This part closes a robot's waist round the sides and back.

Datum: floor between the drive wheels; x forward, z up (mm).

- Outer surface, as level superellipses of exponent 2 to 2.55, rising with z (z: back x, front x, half width, x of widest line): 770: -125, 186, 154, 31; 860: -85, 154, 122, 33; 920: -56, 132, 101, 27; 970: -44, 121, 94, 10; 1020: -44, 119, 97, -8.
- Front panel: ends at x = 40, from z = 815 upward. Its lower edge should run on smoothly.
- Skirt sides: 3.65 below the surface, up to z = 975. The part is carried by them.
- A hatch opening at the back reaches z = 952.
- Torso: wall 2.5, lower edge at 1025 round the back, falling to 1010 at x = 40. It is lowered on, needs a 2 mm gap, and must be located at the back.
- Lifted for service, the figure settles here with 100 N.
- 200 a year, visible.

The band is a narrow, doubly curved ring with a locating lip inside, which a formed sheet could not include. I print it in tough resin, then sand and paint it.

Its wall is 3.5 mm, which leaves 0.15 mm for glue on the skirt sides. The front ends stop 0.15 mm short of the front panel. The lower edge carries on that panel's line from x = 40, z = 815 and sweeps up to about 960 at the back, just over the hatch. The top edge follows the torso's edge 2 mm below it, all round. The side cutters that shape it start 40 mm out from the robot's upright axis. Started at the axis, they would also catch the band at the back, about 36 to 62 mm from the middle on each side, and take its visible edge down to about z = 1017, which would open the gap to 8 mm. As it is, the edge stays at z = 1023 behind x = -8.

At the back a spigot 2.5 mm thick rises 10 mm above the band and so reaches 8 mm into the torso, with about 0.75 mm of play at the torso's edge. It spans 120 mm across. To carry it, the wall behind the seam grows inward to 6.5 mm, starting at z = 978, clear above the skirt sides.

The part in CadQuery (millimetres):

```python
"""Waist band."""

import math
import cadquery as cq

FAR = 2000
HEM = 22
SEAM_X = -8  # where the front and back halves of torso and head meet
NECK_Z = 1348
SKIRT_WALL = 3.5
WALL = 2.5  # the mean wall of torso, head and arms; their inside is the tooled face, and the seams are sanded flush before painting
BOND = 0.15  # glue line between shells
BODY = [(-30, -220, 220, 220, 0, 2, 2, 0), (HEM, -247, 247, 247, 0, 2, 2, 0), (50, -255, 255, 255, 0, 2, 2, 0), (90, -260, 260, 260, 0, 2, 2, 0),
        (150, -261, 263, 260, 1, 2.05, 2, 0), (230, -255, 265, 256, 5, 2.1, 2, 0), (330, -242, 261, 247, 10, 2.1, 2, 0), (440, -223, 250, 232, 14, 2.05, 2, 0),
        (550, -199, 233, 213, 18, 2, 2, 0), (660, -167, 212, 187, 24, 2, 2, 0), (770, -125, 186, 154, 31, 2, 2, 0), (860, -85, 154, 122, 33, 2.05, 2.05, 0),
        (920, -56, 132, 101, 27, 2.2, 2.1, 0), (970, -44, 121, 94, 10, 2.4, 2.2, 0), (1020, -44, 119, 97, SEAM_X, 2.55, 2.3, 0), (1070, -53, 122, 107, SEAM_X, 2.55, 2.4, 3),
        (1130, -68, 129, 119, SEAM_X, 2.4, 2.5, 7), (1185, -79, 132, 127, SEAM_X, 2.3, 2.5, 11), (1222, -82, 117, 130, SEAM_X, 2.25, 2.5, 5), (1249, -79, 89, 125, SEAM_X, 2.3, 2.4, 0),
        (1269, -72, 64, 99, SEAM_X, 2.2, 2.2, 0), (1289, -60, 44, 62, SEAM_X, 2, 2, 0), (1308, -50, 33, 41, SEAM_X, 2, 2, 0), (1328, -46, 29, 35, SEAM_X, 2, 2, 0),
        (NECK_Z, -47, 31, 36, SEAM_X, 2, 2, 0), (1375, -50, 34, 39, SEAM_X, 2, 2, 0)]
CUT_TURN = 50  # the side cutters stand this far round from the front
APRON_X = 40  # the apron meets the waist band here
APRON_EDGE = [(80, HEM), (96, 130), (108, 280), (112, 400), (102, 560), (85, 660), (58, 765), (APRON_X, 815), (8, 882), (-14, 925), (-34, 953), (-60, 968)]  # from the side: x, z
WAIST_Z = 1025  # torso's lower edge at the back
WAIST_GAP = 2
BIB_EDGE = [(0, 907), (6, 909), (13, 915), (27, 936), (42, 970), (60, 1000), (76, 1016), (90, WAIST_Z), (105, 1032)]  # degrees round from the front, z
BIB_RUN_OUT = [(-5, 912), (-2, 908), (1, 907)]  # in the apron each cutter runs out past the middle
SIDE_TOP = 975


def smooth(rows, run):
    """The natural cubic spline through rows, as a function of the distance along them."""
    steps = [b - a for a, b in zip(run, run[1:])]
    rates = [[(v - u) / h for u, v in zip(a, b)] for a, b, h in zip(rows, rows[1:], steps)]
    slopes = [rates[0], *rates]
    for _ in range(25):
        inner = [[(g * (3 * p - a) + h * (3 * q - b)) / (2 * (g + h)) for p, q, a, b in zip(rates[k], rates[k + 1], slopes[k], slopes[k + 2])] for k, (h, g) in enumerate(zip(steps, steps[1:]))]
        slopes = [[(3 * r - s) / 2 for r, s in zip(rates[0], slopes[1])], *inner, [(3 * r - s) / 2 for r, s in zip(rates[-1], slopes[-2])]]

    def row(s):
        k = min(max(sum(r <= s for r in run) - 1, 0), len(steps) - 1)
        h, t = steps[k], (s - run[k]) / steps[k]
        return [(1 + 2 * t) * (1 - t) ** 2 * a + t * (1 - t) ** 2 * h * p + t * t * (3 - 2 * t) * b + t * t * (t - 1) * h * q for a, b, p, q in zip(rows[k], rows[k + 1], slopes[k], slopes[k + 1])]

    return row


def oval(turn, fullness):
    """A point of the unit superellipse; fullness 2 is a circle."""
    c, s = math.cos(math.radians(turn)), math.sin(math.radians(turn))
    r = (abs(c) ** fullness + abs(s) ** fullness) ** (-1 / fullness)
    return c * r, s * r


def upright(turn, z, back, front, half, mid, before, behind, bust):
    """A point of a level section of body or head."""
    u, v = oval(turn, before if math.cos(math.radians(turn)) > 0 else behind)
    swell = bust * math.exp(-(((abs(v) - 0.5) / 0.24) ** 2)) * math.tanh(2.5 * u * u)
    return cq.Vector(mid + (u * (front - mid) + swell if u > 0 else u * (mid - back)), v * half, z)


class Form:
    """A smooth surface through rows of sizes, and the solids that lie a given depth above or below it."""

    def __init__(self, section, rows, along):
        self.section = section
        self.run = [0]
        for a, b in zip(rows, rows[1:]):
            self.run.append(self.run[-1] + math.dist([a[i] for i in along], [b[i] for i in along]))
        self.row = smooth(rows, self.run)

    def frame(self, s, turn, lift=0):
        """The point lifted off the surface, and the outward normal."""
        at = lambda s, turn: self.section(turn, *self.row(s))
        normal = (at(s, turn + 0.5) - at(s, turn - 0.5)).cross(at(s + 0.5, turn) - at(s - 0.5, turn)).normalized()
        return at(s, turn) + normal * lift, normal

    def where(self, column, size):
        """How far along the rows that size is reached."""
        low, high = 0, self.run[-1]
        while high - low > 0.001:
            low, high = ((low + high) / 2, high) if self.row((low + high) / 2)[column] / size < 1 else (low, (low + high) / 2)
        return low

    def levels(self, rows):
        run = self.run[slice(*rows)]
        return [a + (b - a) * k / 3 for a, b in zip(run, run[1:]) for k in range(3)] + run[-1:]

    def curve(self, s, lift, turns, flat):
        points = [self.frame(s, turn, lift)[0] for turn in turns]
        if flat:  # the loft's ends are plane
            middle = sum((self.frame(s, turn, lift)[0] for turn in (0, 90, 180, 270)), cq.Vector()) * 0.25
            axis = (self.section(0, *self.row(s)) - self.section(180, *self.row(s))).cross(cq.Vector(0, 1, 0)).normalized()
            points = [p - axis * (p - middle).dot(axis) for p in points]
        return cq.Edge.makeSpline(points, parameters=[float(k) for k in range(len(points))])

    def wall(self, outer, inner, sector, rows):
        """A sector of the wall between two depths."""
        levels, turns, wires = self.levels(rows), [sector[0] + 7.5 * k for k in range(round((sector[1] - sector[0]) / 7.5) + 1)], []
        for s in levels:
            faces = [self.curve(s, lift, turns, s in (levels[0], levels[-1])) for lift in (outer, inner)]
            ends = [cq.Edge.makeLine(faces[0].startPoint(), faces[1].startPoint()), cq.Edge.makeLine(faces[0].endPoint(), faces[1].endPoint())]
            wires.append(cq.Wire.assembleEdges([*faces, *ends]))
        return cq.Workplane(obj=cq.Solid.makeLoft(wires))


body_form = Form(upright, BODY, (0, 3))
BACK = (75, 285)
waist = lambda outer, inner, sector: body_form.wall(outer, inner, sector, (9, 17))


def block(x=(-FAR, FAR), y=(-FAR, FAR), z=(-FAR, FAR)):
    """A box between the given faces."""
    (x0, x1), (y0, y1), (z0, z1) = x, y, z
    return cq.Workplane("XY", origin=(x0, y0, z0)).box(x1 - x0, y1 - y0, z1 - z0, centered=False)


def facing(turn):
    """An upright sketch plane through the origin that looks so many degrees round from the front."""
    c, s = math.cos(math.radians(turn)), math.sin(math.radians(turn))
    return cq.Plane(origin=(0, 0, 0), xDir=(-s, c, 0), normal=(c, s, 0))


def seen(plane, point):
    return plane.toLocalCoords(point).toTuple()[:2]


BAND, BAND_BACK_T, SPIGOT_Y = (52.5, 307.5), 6.5, 60  # the waist band: its sector, its wall under the spigot, where that ends


def bib_trim():
    """What the left side cutter takes off above the edge of the bib."""
    plane = facing(CUT_TURN)
    edge = [*BIB_RUN_OUT, *BIB_EDGE[1:]]
    points = [seen(plane, body_form.frame(body_form.where(0, z), turn)[0] - cq.Vector(0, 0, WAIST_GAP)) for turn, z in edge]
    (u0, z0), (u1, z1) = points[0], points[-1]
    return (
        cq.Workplane(plane)
        .workplane(offset=40)  # from further in, it would also catch the band's back edge
        .spline(points)
        .lineTo(u1, 1100)
        .lineTo(u0 + 10, 1100)
        .lineTo(u0 + 10, z0 + 50)
        .close()
        .extrude(300 - 40)
    )


edge, top, rise = APRON_EDGE[6:], WAIST_Z - WAIST_GAP, 11

side_view = (
    cq.Workplane("XZ")
    .spline(edge)
    .lineTo(edge[-1][0], top)
    .lineTo(edge[0][0], top)
    .close()
    .extrude(FAR / 2, both=True)
)
cutter = bib_trim()
band = (
    waist(0, -SKIRT_WALL, BAND)
    .intersect(side_view)
    .cut(block(x=(APRON_X - BOND, FAR)))
    .cut(cutter)
    .cut(cutter.mirror("XZ", (0, 0, 0)))
)

band = band.union(waist(-2, -BAND_BACK_T, BACK).intersect(block(x=(-FAR, SEAM_X), z=(SIDE_TOP + 3, top - 2))))

root = (
    waist(-WALL - 0.4, -2 * WALL - 0.4, BACK)
    .intersect(block(y=(-SPIGOT_Y, SPIGOT_Y), z=(top - rise, top - 1)))
    .faces(">Z")
    .val()
)
spigot = cq.Solid.extrudeLinear(root.moved(cq.Location(cq.Vector(0, 0, -4))), cq.Vector(0, 0, rise + 4))
band = band.union(cq.Workplane(obj=spigot))  # spigot in the torso

result = band
```
